Each driven wheel of a small robot has a gearmotor and a bearing housing that hang under the deck from one bracket. 20 brackets a year, no welding.

Datum: the gearbox's front face, on the axle line.
- Gearbox: 52 mm body, 28 mm boss 7 mm high, four M5 on a 42 mm circle at 45 degrees. The boss must reach through and still centre the housing beyond.
- Housing on the outer side: four M6 at ±32 mm across, ±14 mm in height.
- Deck: underside 34 mm above the axle line, edge 18 mm inboard of the datum. M6 bolts 31 and 79 mm inboard, ±38 mm across.
- A 14 mm screw head hangs 4.4 mm below the deck, 58 mm inboard on the centreline.
- Wheel load: 150 N upward, 67 mm outboard; 450 N on a jolt, with 75 N sideways at the floor, 146 mm below the axle line.

A plate for the gearbox and a foot for the deck make an L, and one bend in S235 sheet gives it without a weld.

The load bends the foot about the deck's edge: 450 N x 85 mm plus 75 N x 180 mm = 52 N m. With a width of 100 mm, 4 mm sheet sees 194 MPa and 3 mm sheet 345 MPa, which is over the steel's 235. So it is 4 mm. Going thicker costs centring, because the 7 mm boss passes through the plate and has 3 mm left for the housing. The boss hole is 28.5 mm, so the bracket itself doesn't locate anything.

The foot is 95 mm long over the bend and takes the four deck bolts. A 17 mm hole in it clears the hanging screw head, so the foot lies flat. Under it, 4 mm remain to the gearbox body.

The upright's lower corners have a 14 mm radius. The bracket is laser-cut, bent and powder coated.

CAD program (build123d, mm):

```python
"""Drive bracket. z runs outward along the axle, y up."""

from build123d import *

SIDES = (-1, 1)  # the two signs of a symmetrical pattern
CLEAR = {3: 3.4, 4: 4.5, 5: 5.5, 6: 6.6, 8: 9}  # clearance holes by thread
TYRE_D = 292
AXLE_Z = TYRE_D / 2
LOWER_T = 5
LOWER_TOP = 185
LOWER_UNDER = LOWER_TOP - LOWER_T
POST_X = 95
GEARBOX_X = 153
BOSS_D = 28
GEARBOX_PCD = 42
MOUNT_T, MOUNT_R, MOUNT_W, MOUNT_FOOT, MOUNT_DROP, MOUNT_CORNER = 4, 4, 100, 91, 34, 14
MOUNT_BOLT_X, MOUNT_BOLT_Y, MOUNT_RELIEF_D, MOUNT_BOSS_HOLE = (74, 122), 38, 17, BOSS_D + 0.5
HOUSING_SCREWS = (64, 28)


def folded(outside, t, r):
    """Section of a bent sheet of thickness t and inner radius r that lies left of the line `outside`."""
    line = [Vector(p) for p in outside]
    normals = [(b - a).normalized().rotate(Axis.Z, 90) for a, b in zip(line, line[1:])]
    mitres = [normals[0], *((m + n) / (1 + m.dot(n)) for m, n in zip(normals, normals[1:])), normals[-1]]
    other = [p + m * t for p, m in zip(line, mitres)]
    with BuildSketch() as section:
        with BuildLine():
            Polyline(*line, *other[::-1], close=True)
        make_face()
        for k in range(1, len(line) - 1):
            left = normals[k - 1].cross(normals[k]).Z > 0
            for corner, radius in ((line[k], r + t * left), (other[k], r + t * (not left))):
                fillet(section.vertices().sort_by_distance(corner)[0], radius)
    return section.sketch


def grid(size, at=(0, 0)):
    """The four corners of a hole pattern."""
    return [(at[0] + i * size[0] / 2, at[1] + j * size[1] / 2) for i in SIDES for j in SIDES]


def circle_of(pcd, count=4):
    """Holes on a bolt circle, astride the axes."""
    return [(p.position.X, p.position.Y) for p in PolarLocations(pcd / 2, count, 180 / count)]


MOUNT_TOP = LOWER_UNDER - AXLE_Z
MOUNT_LINE = [(MOUNT_T, -MOUNT_DROP), (MOUNT_T, MOUNT_TOP), (-MOUNT_FOOT, MOUNT_TOP)]
GEARBOX_BOLTS = circle_of(GEARBOX_PCD)

with BuildPart() as bracket:
    extrude(Plane.ZY * folded(MOUNT_LINE, MOUNT_T, MOUNT_R), amount=MOUNT_W / 2, both=True)
    fillet(bracket.edges().filter_by(Axis.Z).group_by(Axis.Y)[0], MOUNT_CORNER)
    fillet(bracket.edges().filter_by(Axis.Y).group_by(Axis.Z)[0], MOUNT_T)
    Hole(MOUNT_BOSS_HOLE / 2)
    with Locations(*GEARBOX_BOLTS):
        Hole(CLEAR[5] / 2)
    with Locations(*grid(HOUSING_SCREWS)):
        Hole(CLEAR[6] / 2)
    with Locations(*[Location((j * MOUNT_BOLT_Y, 0, x - GEARBOX_X), (90, 0, 0)) for x in MOUNT_BOLT_X for j in SIDES]):
        Hole(CLEAR[6] / 2)
    with Locations(Location((0, 0, POST_X - GEARBOX_X), (90, 0, 0))):
        Hole(MOUNT_RELIEF_D / 2)  # clears the screw head that hangs below the deck

result = bracket.part
```
